This single-use 96-well cell-culture tray is read from below and carries a loose lid; 5 million a year are needed, cheaply. From the bench and the footprint's centre, it measures 127.76 x 85.48 mm within 0.25, flange to 6.10 and top at 14.35, and has 12 x 8 centred wells at 9 mm pitch, each of 0.3 mL or more over a clear flat floor at least 5 mm across and at most 1.2 thick. The lid is 124.3 x 82.1 mm inside at height 15.35, widens 1 degree downward to 7.85, has both right corners cut 6.6 mm at 45 degrees, and bears at 14.35 on the edge and at 13.55, 2.3 mm inside it; plates stack ten high, bare or on a lid top 123.8 x 81.6 mm and 1.1 high, floors 1 mm clear, and jaws, padded or bare 3 mm pins, squeeze the foot with 26 N.

Clear floors and a low price point to polystyrene, injection moulded in one piece. Bores tapering from 6.85 to 6.35 mm over 10.8 mm hold 0.37 mL and release from their pins; the floors are 1 mm thick. A solid block between the wells would be slow to cool, so the tubes share a floor and thin webs, with open spaces between.

The upper body is 123.4 x 81.2 mm at the rim, which leaves the lid 0.47 mm a side, and its right corners are cut to match. Lugs 0.2 mm proud centre the lid, and the deck, sunk 0.8 mm, takes its inner feet.

The skirt is 1.5 mm thick, and ten ribs tie the wall to the wells against padded jaws; bare pins must bear at a rib. Fourteen seats, 0.9 mm above the foot, stand on a rim or a lid and keep the floors 1.65 mm clear. The skirt hangs round the lid's step.

The part in build123d (millimetres):

```python
"""Plate."""

from math import radians, sqrt, tan
from build123d import *

WALL = 1.2
EDGE_R = 0.3
BLEND_R = 0.6
DRAFT = 1                           # walls and lugs
FIELD_DRAFT = 0.5                   # outsides of the wells, and their ribs
RIDGE_DRAFT = 5                     # inside of the rim
BASE_L, BASE_W, BASE_R = 127.76, 85.48, 2
FLANGE_H, PLATE_H = 6.1, 14.35
SKIRT = 1.5                         # thickness
TOP_L, TOP_W, TOP_R = 123.4, 81.2, 1.2
KEY = 6.3
RIM_W, RIM_H = 1, 0.8
COLUMNS, ROWS, PITCH = 12, 8, 9
MOUTH_D, WELL_OD = 6.85, 8.2
FLOOR_D, WELL_DEPTH = 6.35, 10.8    # 0.37 mL over 0.32 cm2
FLOOR = 1                           # thickness of the windows
WEB, ROOT_R = 0.9, 0.3              # thin web from each well to its neighbour; radius at the roots of ribs
BEVEL = 0.25
HEEL_R = 1                          # round the scalloped edge of the floor
RIB_T, SIDE_RIBS, RIB_PITCH, RIB_Y = 1.1, 3, 36, 27
RIB_Z = 3.8                         # lower edge of the ribs: a notch between the wells and each foot
END_FOOT, NOTCH_R = 4, 0.8          # an end rib's foot reaches this far in from the skirt; radius in its notch
LUG_X, LUG_W, LUG_PROUD, LUG_TOP = 45, 2, 0.2, 13.3
SEAT_Z, SEAT_REACH = 0.9, 2.5       # height over the bench; reach from the skirt on the long sides
SEAT_ROOT = 2                       # a seat widens to this at the skirt
GUIDE_X, GUIDE_W = 49, 10
GUIDE_PROUD = 0.15                  # over the inside of the skirt
GROOVES, GROOVE_PITCH, GROOVE_DEPTH, GROOVE_Z = 180, 0.635, 0.15, 0.8
CREST = 0.05                        # the tool's teeth are this much deeper, which leaves flat lands
PANEL_GROOVES, PANEL_DEPTH, PANEL_Z = 126, 0.2, 2
GATE_X, GATE_Z, GATE_D, SCAR_H = 9.5, 4.2, 1.4, 0.1
STRIP_W, STRIP_DEPTH = 2.4, 0.4
SPAN_L, SPAN_W = (COLUMNS - 1) * PITCH, (ROWS - 1) * PITCH
INSIDE_L, INSIDE_W = BASE_L - 2 * SKIRT, BASE_W - 2 * SKIRT
DECK_Z = PLATE_H - RIM_H
FLOOR_Z = PLATE_H - WELL_DEPTH
WELL_Z = FLOOR_Z + WELL_DEPTH / 2
UNDER_Z = FLOOR_Z - FLOOR


def lean(height, angle=DRAFT):
    """How far a drafted wall moves in over a height."""
    return height * tan(radians(angle))


GATE_Y = STRIP_DEPTH + lean(GATE_Z) - BASE_W / 2


def drafted(sketch, root_z, tip_z, angle=DRAFT, radius=0):
    """A sketch extruded up or down, narrowing from its root to its tip, whose edge may be rounded."""
    root = Plane.XY.offset(root_z)
    with BuildPart() as prism:
        with BuildSketch(root):
            add(sketch)
        extrude(amount=tip_z - root_z)
        draft(prism.faces() - prism.faces().filter_by(Plane.XY), root, angle if tip_z > root_z else -angle)
        if radius:
            fillet(prism.edges().filter_by_position(Axis.Z, tip_z - radius, tip_z + radius), radius)
    return prism.part


def keyed(grow, band=0):
    """Outline of the upper body grown on every side, or a band just inside it."""
    with BuildSketch() as outline:
        Rectangle(TOP_L + 2 * grow, TOP_W + 2 * grow)
        chamfer(outline.vertices().group_by(Axis.X)[-1], KEY + grow * (2 - sqrt(2)))
        fillet(outline.vertices(), max(TOP_R + grow, BLEND_R))
        if band:
            add(keyed(grow - band), mode=Mode.SUBTRACT)
    return outline.sketch


def step_root(part):
    """The inside corner where a narrower body stands on a wider one."""
    return part.faces().filter_by(Plane.XY).sort_by(Axis.Z)[1].inner_wires()[0].edges()


def blended(sketch):
    """A sketch with its inside corners rounded."""
    return offset(offset(sketch, ROOT_R), -ROOT_R)


def seat(reach):
    """A seat across the skirt, with a bevelled root."""
    with BuildSketch() as section:
        Rectangle(RIB_T, 2 * reach)
        RegularPolygon(SEAT_ROOT / 2, 4)
    return section.sketch


def well_block(roof_z):
    """What hangs under the deck: the wells, their ribs and the stacking seats."""
    with BuildSketch() as wells:
        with GridLocations(PITCH, PITCH, COLUMNS, ROWS):
            Circle(WELL_OD / 2)
        Rectangle(SPAN_L + 3 * WEB, SPAN_W + 3 * WEB)       # the outer webs stand one web further out
    with BuildSketch() as ribbed:
        add(wells.sketch)
        with GridLocations(RIB_PITCH, 0, SIDE_RIBS, 1):
            Rectangle(RIB_T, BASE_W)
        with GridLocations(0, 2 * RIB_Y, 1, 2):
            Rectangle(BASE_L, RIB_T)
    with BuildSketch() as seats:                            # at the end of each rib and behind each side lug
        with GridLocations(RIB_PITCH, INSIDE_W, SIDE_RIBS, 2):
            add(seat(SEAT_REACH))
        with GridLocations(INSIDE_L, 2 * RIB_Y, 2, 2):
            add(seat(END_FOOT), rotation=90)
        with GridLocations(2 * LUG_X, INSIDE_W, 2, 2):
            add(seat(SEAT_REACH))
    with BuildPart() as block:
        add(drafted(blended(ribbed.sketch), roof_z, RIB_Z, FIELD_DRAFT))
        add(drafted(blended(wells.sketch), roof_z, UNDER_Z, FIELD_DRAFT, HEEL_R))
        add([drafted(face, roof_z, SEAT_Z, FIELD_DRAFT) for face in seats.faces()])
    return block.part


def underside():
    """The hollow under the deck, round the block of wells."""
    step_z, roof_z = FLANGE_H - WALL, DECK_Z - WALL
    with BuildSketch() as skirt:
        RectangleRounded(INSIDE_L, INSIDE_W, BASE_R - SKIRT)
    with BuildSketch() as guide:
        Rectangle(GUIDE_W, 2 * (GUIDE_PROUD + lean(step_z)))
    with BuildPart() as hollow:
        add(drafted(skirt.sketch, 0, step_z, radius=EDGE_R))
        add(drafted(keyed(lean(PLATE_H - step_z) - WALL), step_z, roof_z, radius=EDGE_R))
        add(well_block(roof_z), mode=Mode.SUBTRACT)
        chamfer(hollow.edges(Select.NEW).filter_by_position(Axis.Z, FLANGE_H, DECK_Z), BEVEL)
        notches = hollow.edges().filter_by(Axis.Y).filter_by_position(Axis.Z, RIB_Z - EDGE_R / 2, RIB_Z + EDGE_R / 2)
        fillet(notches.group_by(Axis.X)[0] + notches.group_by(Axis.X)[-1], NOTCH_R)
        with GridLocations(2 * GUIDE_X, INSIDE_W, 2, 2):
            add(drafted(guide.sketch, step_z, 0), mode=Mode.SUBTRACT)
    return hollow.part


def tubes():
    """The outsides of the wells, bevelled into their common floor."""
    with BuildPart() as field:
        with Locations((0, 0, UNDER_Z + FLOOR / 2)):
            Box(COLUMNS * PITCH, ROWS * PITCH, FLOOR)
        with Locations((0, 0, WELL_Z)), GridLocations(PITCH, PITCH, COLUMNS, ROWS):
            Cone(WELL_OD / 2 + lean(WELL_DEPTH, FIELD_DRAFT), WELL_OD / 2, WELL_DEPTH)
        chamfer(field.edges().filter_by(GeomType.CIRCLE).group_by(Axis.Z)[0], BEVEL)
    return field.part


def bore():
    """The inside of a well, with a bevel round its flat window."""
    with BuildPart() as room:
        Cone(FLOOR_D / 2, MOUTH_D / 2, WELL_DEPTH)
        chamfer(room.edges().sort_by(Axis.Z)[0], BEVEL)
    return room.part


def lug():
    """An upright lug, mostly in the wall; its sloped top leads the lid in."""
    with BuildSketch() as section:
        Rectangle(LUG_W, WALL)
    with BuildPart() as post:
        add(drafted(section.sketch, FLANGE_H, LUG_TOP))
        chamfer(post.edges().group_by(Axis.Z)[-1], LUG_PROUD)
    return post.part


def relief(profile, z):
    """A profile (along, deep) cut into the front of the base from z up; it leans with the wall."""
    with BuildPart() as cut:
        with BuildSketch(Plane(origin=(0, lean(z) - BASE_W / 2, z))):
            Polygon(*profile, (profile[-1][0] - WALL, -WALL), (profile[0][0] + WALL, -WALL), align=None)
        extrude(amount=FLANGE_H, dir=(0, lean(1), 1))
    return cut.part


def serration(count, z, sunk=0):
    """A row of upright V grooves, open upward along the pull."""
    half = count * GROOVE_PITCH / 2
    return relief([(half - i * GROOVE_PITCH / 2, sunk + (GROOVE_DEPTH if i % 2 else -CREST))
                   for i in range(2 * count + 1)], z)


def gate_strip():
    """The smooth strip round a gate, less the scar that stays on it."""
    with BuildPart() as strip:
        add(relief([(STRIP_W / 2, STRIP_DEPTH), (-STRIP_W / 2, STRIP_DEPTH)], PANEL_Z))
        with BuildSketch(Plane.XZ.offset(SCAR_H - GATE_Y)), Locations((0, GATE_Z)):
            Circle(GATE_D / 2)
        extrude(amount=-STRIP_DEPTH, mode=Mode.SUBTRACT)
    return strip.part


shoulder = lean(PLATE_H - FLANGE_H)
lug_out = shoulder + LUG_PROUD - WALL / 2
with BuildSketch() as footprint:
    RectangleRounded(BASE_L, BASE_W, BASE_R)
with BuildSketch() as pocket:
    Rectangle(SPAN_L + WEB, SPAN_W + WEB)
with BuildSketch() as webs:
    with GridLocations(PITCH, 0, COLUMNS - 2, 1):
        Rectangle(WEB, SPAN_W)
    with GridLocations(0, PITCH, 1, ROWS - 2):
        Rectangle(SPAN_L, WEB)
with BuildPart() as plate:
    # Base, upper body and the deck sunk inside its rim
    add(drafted(footprint.sketch, 0, FLANGE_H, radius=EDGE_R))
    add(drafted(keyed(shoulder), FLANGE_H, PLATE_H, radius=EDGE_R))
    fillet(step_root(plate), EDGE_R)
    add(drafted(keyed(-RIM_W), PLATE_H, DECK_Z, RIDGE_DRAFT, radius=EDGE_R), mode=Mode.SUBTRACT)

    # Lugs, two on each wall
    with GridLocations(2 * LUG_X, TOP_W + 2 * lug_out, 2, 2):
        add(lug())
    with GridLocations(TOP_L + 2 * lug_out, 2 * RIB_Y, 2, 2):
        add(lug(), rotation=(0, 0, 90))

    # Wells: tubes with raised mouths, which stand in an open pocket and are tied by thin webs
    add(drafted(pocket.sketch, DECK_Z, FLOOR_Z, FIELD_DRAFT), mode=Mode.SUBTRACT)
    add(drafted(webs.sketch, FLOOR_Z, DECK_Z, FIELD_DRAFT))
    add(tubes())
    with Locations((0, 0, WELL_Z)), GridLocations(PITCH, PITCH, COLUMNS, ROWS):
        add(bore(), mode=Mode.SUBTRACT)
    add(underside(), mode=Mode.SUBTRACT)

    # Grips on both long sides
    with PolarLocations(0, 2):
        add(serration(PANEL_GROOVES, PANEL_Z, PANEL_DEPTH), mode=Mode.SUBTRACT)
        add(serration(GROOVES, GROOVE_Z), mode=Mode.SUBTRACT)
    with GridLocations(2 * GATE_X, 0, 2, 1):
        add(gate_strip(), mode=Mode.SUBTRACT)

result = plate.part
```
